A floor robot's top panel needs one key that works two switches separately, left and right. Measured from the centre of the panel's opening, at its upper face: the opening is a 46.6 × 17.2 mm slot with round ends in a panel 2.3 mm thick. The switches stand 12 mm to each side, with their tops 11.4 mm down and a stroke of 0.25 mm. Under the panel, a tray with its floor 4.2 mm down reaches 24 mm forward and 26 mm to each side. It has two 2 mm pegs, 12 mm to each side and 21 mm forward, and is open below the key. A thumb may push with 20 N. The line needs 300,000 a year and fits the key without screws.

One polycarbonate moulding does the work of key, springs and fixing. The key is 46 × 16.6 mm, which leaves 0.3 mm all round, and its top lies 0.7 mm below the panel's face.

Two arms, 3 mm wide and 1.25 mm thick, join it to an anchor bar. The bar is 1.9 mm thick, exactly the height between tray and panel, and its 2.15 mm holes drop over the pegs, so the panel holds it down.

A 3 mm stem reaches down to each switch and stops 0.25 mm short, so that the key doesn't rest on it. A press therefore moves the stem 0.5 mm. Over 10 mm of free arm that takes about 0.3 N and bends the arm to about 7 MPa, which polycarbonate stands for many presses. A 20 N push puts about 3 MPa into a stem.

The part in CadQuery (millimetres):

```python
"""Button. A two-way key on spring arms, with a stem down to each switch. Its bar sits on two pegs, shut in under the top panel.
x and y run from the centre of the panel's opening, +y forward; z runs up from the floor, and the panel's upper face lies at 78."""

import cadquery as cq

SIDES = (1, -1)  # right, left
DRAFT = 0.6
TOP = 78
COVER_Z = 75.7
DECK = 75.4
BUTTON = (46, 16.6)
KEY_X = 12
BOARD_Z = 60
BOARD_T = 1.6
KEY_HEIGHT, KEY_GAP = 5, 0.25  # C&K PTS645 tact switch, stroke 0.25


def level(z):
    return cq.Workplane("XY", origin=(0, 0, z))


cap = (
    level(DECK - 1)
    .slot2D(*BUTTON)
    .extrude(TOP - 0.7 - (DECK - 1))
    .faces(">Z")
    .edges()
    .chamfer(0.4)
)
recess = level(DECK - 1).slot2D(BUTTON[0] - 2.6, BUTTON[1] - 2.6).extrude(TOP - 2.3 - (DECK - 1))

# Stems, arms and anchor bar
stems = (
    cq.Workplane(cq.Plane(origin=(0, 0, TOP - 2.3), xDir=(1, 0, 0), normal=(0, 0, -1)))
    .pushPoints([(s * KEY_X, 0) for s in SIDES])
    .circle(1.5)
    .extrude(TOP - 2.3 - (BOARD_Z + BOARD_T + KEY_HEIGHT + KEY_GAP), taper=DRAFT)
)
arms = (
    level(DECK - 1)
    .pushPoints([(s * KEY_X, (7.5 + 19) / 2) for s in SIDES])
    .rect(3, 19 - 7.5)
    .extrude(1.25)
)
bar = (
    level(DECK - 1.6)
    .center(0, 21)
    .rect(36, 5)
    .extrude(COVER_Z - (DECK - 1.6))
    .edges("|Z")
    .fillet(1)
)
holes = (
    level(DECK - 2)
    .pushPoints([(s * KEY_X, 21) for s in SIDES])
    .circle(2.15 / 2)
    .extrude(TOP - (DECK - 2))
)

result = cap.cut(recess).union(stems).union(arms).union(bar).cut(holes)
```
